This part joins a robot's elbow drive (J3) to the rear half of the forearm's roll gearbox (J4). Datum: J3 axis = Y, X forward, Z up, mm.
- J3 reducer: face at Y −40, spigot 150 x 20, twelve M8 on 167; peak 1,500 N m.
- J3 motor: same axis, face at Y 20, pilot 110, four M8 on 145.
- J4 axis: along X at Z 215. The front housing joins at X 174. In oil turn a 215 gear (X 136–156) and, about Z 98.1, a 128 gear (X 159–171), which the J4 motor's 24 mm pinion drives from Y 73.8, Z 103.3. The 128 gear's shaft has a 32 x 10 bearing, which starts at X 121. Seal 80 x 100 x 8 from X 115.
- Stop: a 30 mm sleeved pin on the upper arm, at 118 radius, Y −64 to −42, stands at −46.4° and 65.2° (X towards Z) at the travel's ends. Meet it within 1° more; withstand 71 kN. The pin then bends while J3 turns up to 4.5° further, and the upper arm must still clear the casing.
- It also carries the valve bracket (four M6 at X −42 and 60, Y 20 and 90, on Z 108), a screw of the plastic cover (M5 at X 148, Z 84, on Y 118), and a tube guide and cable clamps on the gearbox's back (M6 on 170 about the J4 axis). J3 is filled with grease from above.
- Oil level visible. Keep it light. Castings cannot be age-hardened.
- 2,000 a year.

Two drives at right angles need their seats in one rigid piece, so I cast it in sand, in A356 for low mass, parted through the J4 axis. All seats are then bored.

The metal works as cast, so the threads that join the links are deep: 24 mm for the reducer's M8 and 18 mm for the front housing's M6. At 25 N m each M8 screw clamps 25 / (0.2 × 0.008) = 15.6 kN. Twelve hold 12 × 15.6 × 0.15 × 0.0835 = 2.3 kN m by friction, above the 1.5 kN m peak.

One curved rib, 100 to 136 mm from the J3 axis, offers a stop face at each end. Its root of about 36 × 198 mm takes 71 kN with 10 MPa of shear.

The gear chamber is 221 across, 3 mm clear of the large gear. A hood, 14 mm thick at its root and 8.5 at its rim, covers the motor behind, above and below, and stays open toward +Y. An M16 sight glass and a low drain serve the oil.

The model, in CadQuery:

```python
"""Elbow casing."""

import math
import cadquery as cq

ELBOW_RISE = 215
CENTRE = (0, 0)
J4_AT = (0, ELBOW_RISE)
PITCH = {3: 0.5, 4: 0.7, 5: 0.8, 6: 1, 8: 1.25, 10: 1.5, 12: 1.75, 15: 1, 16: 2, 36: 1.5}
CLEAR = {3: 3.4, 4: 4.5, 5: 5.5, 6: 6.6, 8: 9, 10: 11, 12: 13.5, 16: 18}
STOCK = 3  # left on castings for machining
LEAD_IN = 0.5
DRILL_POINT = 140
TIGHT = 0.02  # by which the seat of a pressed outer ring is under size
LINK_THREAD = 18  # depth of the M6 threads that join the aluminium links


def spot(side, uv, level):
    """The point at a level along an axis; uv are the other two coordinates in their order."""
    u, v = uv
    return cq.Vector({"X": (level, u, v), "Y": (u, level, v), "Z": (u, v, level)}[side[-1]])


def sign(side):
    return -1 if side[0] == "-" else 1


def polar(radius, angle, about=CENTRE):
    return about[0] + radius * math.cos(math.radians(angle)), about[1] + radius * math.sin(math.radians(angle))


def circle_of(count, diameter, start=0.0, about=CENTRE):
    return [polar(diameter / 2, start + 360 * k / count, about) for k in range(count)]


def four(width, height, about=CENTRE):
    return [(about[0] + i * width / 2, about[1] + j * height / 2) for i, j in ((1, 1), (-1, 1), (-1, -1), (1, -1))]


def oblong(u0, u1, v0, v1, radius=0):
    return [(u1, v1, radius), (u0, v1, radius), (u0, v0, radius), (u1, v0, radius)]


def centred(width, height, radius=0, about=CENTRE):
    return [(*corner, radius) for corner in four(width, height, about)]


def inward(corners):
    """The inward normal of each edge of a polygon."""
    points = [cq.Vector(c[0], c[1], 0) for c in corners]
    edges = list(zip(points, points[1:] + points[:1]))
    hand = math.copysign(1, sum(a.cross(b).z for a, b in edges))
    return [cq.Vector(0, 0, hand).cross((b - a).normalized()) for a, b in edges], hand


def rounded(corners, inset=0.0):
    """Each corner (u, v, radius) as one point, or as start, middle and end of its arc; inset moves the edges in."""
    normals, hand = inward(corners)
    out = []
    for k, (u, v, radius) in enumerate(corners):
        a, b = normals[k - 1], normals[k]
        mitre = (a + b) * (1 / (1 + a.dot(b)))
        corner = cq.Vector(u, v, 0) + mitre * inset
        convex = math.copysign(1, a.cross(b).z * hand)
        r = convex * max(radius - convex * inset, 1)
        arc = [corner + (mitre - n) * r for n in (a, (a + b).normalized(), b)]
        out.append([(p.x, p.y) for p in (arc if radius else [corner])])
    return out


def outline(axis, level, corners, inset=0.0):
    """The wire of a polygon with round corners, square to an axis."""
    turns = [[spot(axis, p, level) for p in turn] for turn in rounded(corners, inset)]
    edges = []
    for turn, following in zip(turns, turns[1:] + turns[:1]):
        if len(turn) == 3:
            edges.append(cq.Edge.makeThreePointArc(*turn))
        edges.append(cq.Edge.makeLine(turn[-1], following[0]))
    return cq.Wire.assembleEdges(edges)


def lofted(axis, rows):
    """A solid through rows of (level, corners) or (level, corners, inset)."""
    return cq.Workplane(obj=cq.Solid.makeLoft([outline(axis, *row) for row in rows], True))


def prism(axis, corners, start, end):
    return cq.Workplane(obj=cq.Solid.extrudeLinear(outline(axis, start, corners), [], spot(axis, CENTRE, end - start)))


def drafted(axis, corners, start, end, angle=2.0):
    """A prism that narrows from start to end."""
    return lofted(axis, [(start, corners), (end, corners, abs(end - start) * math.tan(math.radians(angle)))])


def drum(axis, uv, steps):
    """A solid of revolution through steps of (diameter, level)."""
    rim = [(0, steps[0][1]), *steps, (0, steps[-1][1])]
    along, across = spot(axis, CENTRE, 1), spot(axis, polar(1, 101), 0)
    plane = cq.Plane(spot(axis, uv, 0), across, across.cross(along))
    points = [(d / 2, level) for d, level in dict.fromkeys(rim)]
    return cq.Workplane(plane).polyline(points).close().revolve(360, (0, 0), (0, 1))


def rod(axis, uv, d, start, end):
    return drum(axis, uv, [(d, start), (d, end)])


def point_length(d, angle=DRILL_POINT):
    return d / 2 / math.tan(math.radians(angle / 2))


def bore(side, at, d, top, floor):
    """A seat to IT7, with a lead-in. Over 100 across it is finished by a circling cutter in place of a boring head"""
    return drum(side, at, [(d + 2 * LEAD_IN, top), (d, top - sign(side) * LEAD_IN), (d, floor)])


def drilled(side, points, d, top, floor, angle=DRILL_POINT):
    tip = floor - sign(side) * point_length(d, angle)
    return [drum(side, at, [(d, top), (d, floor), (0, tip)]) for at in points]


def counterbored(side, points, d, top, floor):
    return [rod(side, at, d, top, floor) for at in points]


def piloted(side, points, d, top, depth, raw, past):
    """Holes whose drill, raw across, goes past their depth."""
    s = sign(side)
    floor = top - s * depth
    deep = floor - s * past
    steps = [(d, top), (d, floor), (raw, floor), (raw, deep), (0, deep - s * point_length(raw))]
    return [drum(side, at, steps) for at in points]


def tapped(side, points, d, top, depth):
    return piloted(side, points, d, top, depth, round(d - PITCH[d] + 0.01, 1), 2 * PITCH[d] + 0.5)


def reamed(side, points, d, top, depth):
    return piloted(side, points, d, top, depth, round(d - 0.21, 1), 1)


def zero_mark(side, at, top):
    """One of the two witness marks that stand in line at an axis's zero"""
    return drilled(side, [at], 3, top + sign(side), top - sign(side), 118)


MOTOR_PILOT, MOTOR_BOLTS = 110, circle_of(4, 145, 45)
J3_REDUCER_BODY, J3_REDUCER_CASE_BOLTS = 150, circle_of(12, 167, 15)  # RV-60N size
STOP_HEIGHT = 22

J4_MODULE, J4_PINION, J4_RING = 1.25, 17, 170  # the gears' module and counts of teeth


def centres(module, a, b):
    return module * (a + b) / 2


J3_SEAT = -40
J3_MOTOR_SEAT, HOOD_REAR, HOOD_END, HOOD_WALL = 20, -93, 128, 10
HOOD_PLAN = [(80, 103, 4), (HOOD_REAR, 103, 40), (HOOD_REAR, -87, 40), (52, -87, 4)]
NECK_PLAN = [(140, 108, 0), (20, 96, 0), (20, -86, 0), (84, -80, 60), (178, -42, 12), (178, 40, 0)]
KEEL_PLAN = [(173, 40, 0), (128, 40, 0), (136, -10, 20), (96, -69, 3), (173, -39, 8)]
CASE_REAR = 114
CASE_FLOOR = 124
CASE_SPLIT = 174
CASE_HALF = 118
CASE_PLAN = [(0, 335, 0), (49, 333, 14), (118, 264, 14), (118, 64, 14), (80, 22, 14), (0, 20, 0), (-42, 22, 14), (-78, 58, 14), (-78, 126, 8),
        (-118, 166, 14), (-118, 264, 14), (-49, 333, 14)]
COUNTER_AT = (0, ELBOW_RISE - centres(J4_MODULE, J4_PINION, J4_RING))
CASE_BOLTS = [*[polar(119, angle - 22.5, J4_AT) for angle in range(0, 270, 45)], (74, 36), (-60, 52)]
CASE_DOWELS = [(106, 148), (-42, 33)]
ELBOW_COVER_SCREWS = [(181, 184), (148, 84)]
VALVE_PAD, VALVE_SCREWS = 108, [(60, 20), (60, 90), (-42, 20), (-42, 90)]
STOP_RIB_RADII, STOP_RIB_ANGLES, STOP_RIB_TOP = (100, 136), (-38.6, 57.4), J3_SEAT - STOP_HEIGHT
CASE_RELIEF = 17  # the case's far rear edge is cut back, to clear the upper arm while the pin bends
SIGHT_GLASS_AT, SIGHT_GLASS_SEAT = (156, 186), 2 - CASE_HALF
J4_DRAIN_AT, J4_DRAIN_SEAT = (148, 35), -47  # at the bottom of the sump
J3_GREASE_AT, J3_GREASE_SEAT = (0, -13), 100
J4_VENTS, NECK_HOLES, HOOD_DRAINS = circle_of(4, 170, 45, J4_AT), [(104, -30), (104, 44), (112, 4)], four(52, 28, (9, 96))  # for the fixtures' screws; J4_VENTS open into the oil, so whatever fills them afterwards needs thread sealant
HOOD_TIES = four(28, 56, (100, -14))
HOOD_THREAD_AT = (67, 96)


def stop_rib():
    start, end = STOP_RIB_ANGLES
    quarter = (end - start) / 4
    inner, outer = ([(*polar(r, start), 5), *[(*polar(r / math.cos(math.radians(quarter)), angle), 0.85 * r) for angle in (start + quarter, end - quarter)],
                     (*polar(r, end), 5)] for r in STOP_RIB_RADII)
    return lofted("Y", [(0, outer + inner[::-1], -1.1), (STOP_RIB_TOP, outer + inner[::-1], 0.5)])


def elbow_skin():
    case = (
        lofted("X", [(CASE_REAR - 4, CASE_PLAN, 20), (CASE_FLOOR + 6, CASE_PLAN), (CASE_SPLIT + 8, CASE_PLAN)])
        .intersect(prism("Z", [(CASE_REAR - 1, 0, 0), (CASE_REAR + 2, 130, 0), (CASE_SPLIT + 2, 130, 0), (CASE_SPLIT + 5, 0, 0),
                               (CASE_SPLIT + 2, -130, 0), (CASE_REAR + 2, -130, 0)], 0, 350))
        .cut(prism("Z", [(100, CASE_RELIEF - 100, 0), (150, CASE_RELIEF - 150, 0), (100, -150, 0)], 0, 350))
    )
    bay = oblong(HOOD_REAR, 140, -87, 103, 40)
    skin = (
        lofted("Y", [(J3_SEAT + 6, HOOD_PLAN, 3), (0, HOOD_PLAN), (HOOD_END, HOOD_PLAN, 2.5)])
        .cut(lofted("Y", [(3, bay, HOOD_WALL + 4), (HOOD_END + 1, bay, HOOD_WALL + 1)]))
        .union(drum("Y", CENTRE, [(184, J3_SEAT - STOCK), (185.8, 0), (170, 2)]))
        .union(drafted("Y", centred(132, 132, 14), 0, J3_MOTOR_SEAT + STOCK))
        .union(lofted("Y", [(J3_SEAT + 2, NECK_PLAN, 1.5), (0, NECK_PLAN), (10, NECK_PLAN, 0.5)]))
        .union(drafted("Y", KEEL_PLAN, 0, 72, 1.5))
        .cut(drafted("Y", [(163, 12, 9), (124, 12, 9), (124, -50, 9), (163, -35, 9)], J3_SEAT, -8, 6))
        .union(case)
    )
    for x in (VALVE_SCREWS[0][0], VALVE_SCREWS[2][0]):
        skin = skin.union(drafted("Y", oblong(x - 13, x + 13, 94, VALVE_PAD + 5, 4), 0, 104, 1.2))
    return skin.union(stop_rib())


def elbow_room():
    """The J4 gear chamber and the J3 grease chamber, with their prints"""
    return (
        drum("X", J4_AT, [(0, 82), (92, 85), (92, CASE_FLOOR), (198, CASE_FLOOR), (221, CASE_FLOOR + 11.5), (221, 205), (0, 211)])
        .union(drum("X", COUNTER_AT, [(128, 133), (136, 137), (136, 200), (0, 204)]))
        .union(lofted("Y", [(0, oblong(127, 198, 50, 138, 6)), (102, oblong(130, 194, 62, 134, 6))]).cut(rod("X", COUNTER_AT, 46, 120, 133)))
        .union(drum("Y", CENTRE, [(136, J3_SEAT - 30), (140, J3_SEAT - STOCK), (132, J3_SEAT + 34), (102, J3_SEAT + 34),
                                  (102, J3_MOTOR_SEAT + STOCK), (99, 48)]))
    )


ELBOW_CUTS = [
    # oil vents
    *tapped("-X", J4_VENTS, 6, CASE_REAR - 1, 14),
    # tie holes
    *drilled("-X", HOOD_TIES, CLEAR[6], HOOD_REAR, HOOD_REAR + 16),
    *drilled("-Y", NECK_HOLES, CLEAR[6], STOP_RIB_TOP, 11),
    # drains
    *drilled("+Z", HOOD_DRAINS, CLEAR[6], 104, 88),
    *drilled("-Z", HOOD_DRAINS, CLEAR[6], -88, -72),
    # J4 housing face
    prism("+X", oblong(-120, 120, -46, 337), CASE_SPLIT + 2 * STOCK, CASE_SPLIT),
    # seal relief and seat
    rod("+X", J4_AT, 108, CASE_FLOOR + 1, CASE_FLOOR - 0.5),
    bore("+X", J4_AT, 100, CASE_FLOOR - 0.5, CASE_REAR - 2),
    # bearing relief, shaft relief and bearing seat
    *counterbored("+X", [COUNTER_AT], 40, 135, 131),
    *counterbored("+X", [COUNTER_AT], 26, 131, 119.5),
    bore("+X", COUNTER_AT, 32 - TIGHT, 131, 120.8),
    # housing threads and dowel holes
    *tapped("+X", CASE_BOLTS, 6, CASE_SPLIT, LINK_THREAD),
    *reamed("+X", CASE_DOWELS, 6, CASE_SPLIT, 9),
    # J3 seat, pilot and threads
    rod("-Y", CENTRE, 192, J3_SEAT - 4, J3_SEAT),
    bore("-Y", CENTRE, J3_REDUCER_BODY, J3_SEAT, J3_SEAT + 21),
    *tapped("-Y", J3_REDUCER_CASE_BOLTS, 8, J3_SEAT, 24),
    # sight glass seat and thread
    *counterbored("-Y", [SIGHT_GLASS_AT], 26, SIGHT_GLASS_SEAT - 3, SIGHT_GLASS_SEAT),
    *tapped("-Y", [SIGHT_GLASS_AT], 16, SIGHT_GLASS_SEAT, 15),
    # oil drain seat, oil drain and oil way
    *counterbored("-Y", [J4_DRAIN_AT], 14, J4_DRAIN_SEAT - 17, J4_DRAIN_SEAT),
    *tapped("-Y", [J4_DRAIN_AT], 6, J4_DRAIN_SEAT, 10),
    *drilled("-Y", [J4_DRAIN_AT], 5, J4_DRAIN_SEAT, -16),
    # motor seat, pilot and threads
    prism("+Y", centred(136, 136, 12), J3_MOTOR_SEAT + 4, J3_MOTOR_SEAT),
    bore("+Y", CENTRE, MOTOR_PILOT, J3_MOTOR_SEAT, J3_MOTOR_SEAT - 7),
    *tapped("+Y", MOTOR_BOLTS, 8, J3_MOTOR_SEAT, 16),
    # spare thread in the hood's rim
    *tapped("+Y", [HOOD_THREAD_AT], 4, HOOD_END, 8),
    # cover thread
    *tapped("+Y", ELBOW_COVER_SCREWS[1:], 5, CASE_HALF, 9),
    # valve pads and bracket threads
    *[prism("+Z", oblong(x - 18, x + 18, -6, 110, 12), VALVE_PAD + 6, VALVE_PAD) for x, _ in VALVE_SCREWS[::2]],
    *tapped("+Z", VALVE_SCREWS, 6, VALVE_PAD, 11),
    # grease plug seat, grease inlet and grease way
    *counterbored("+Z", [J3_GREASE_AT], 14, J3_GREASE_SEAT + 4, J3_GREASE_SEAT),
    *tapped("+Z", [J3_GREASE_AT], 6, J3_GREASE_SEAT, 10),
    *drilled("+Z", [J3_GREASE_AT], 5, J3_GREASE_SEAT, 64),
    *zero_mark("-X", (J3_SEAT + 8, 0), -92),
]

casing = (
    elbow_skin()
    .cut(elbow_room())
    .cut(cq.Workplane().newObject([tool.val() for tool in ELBOW_CUTS]))
)

result = casing
```
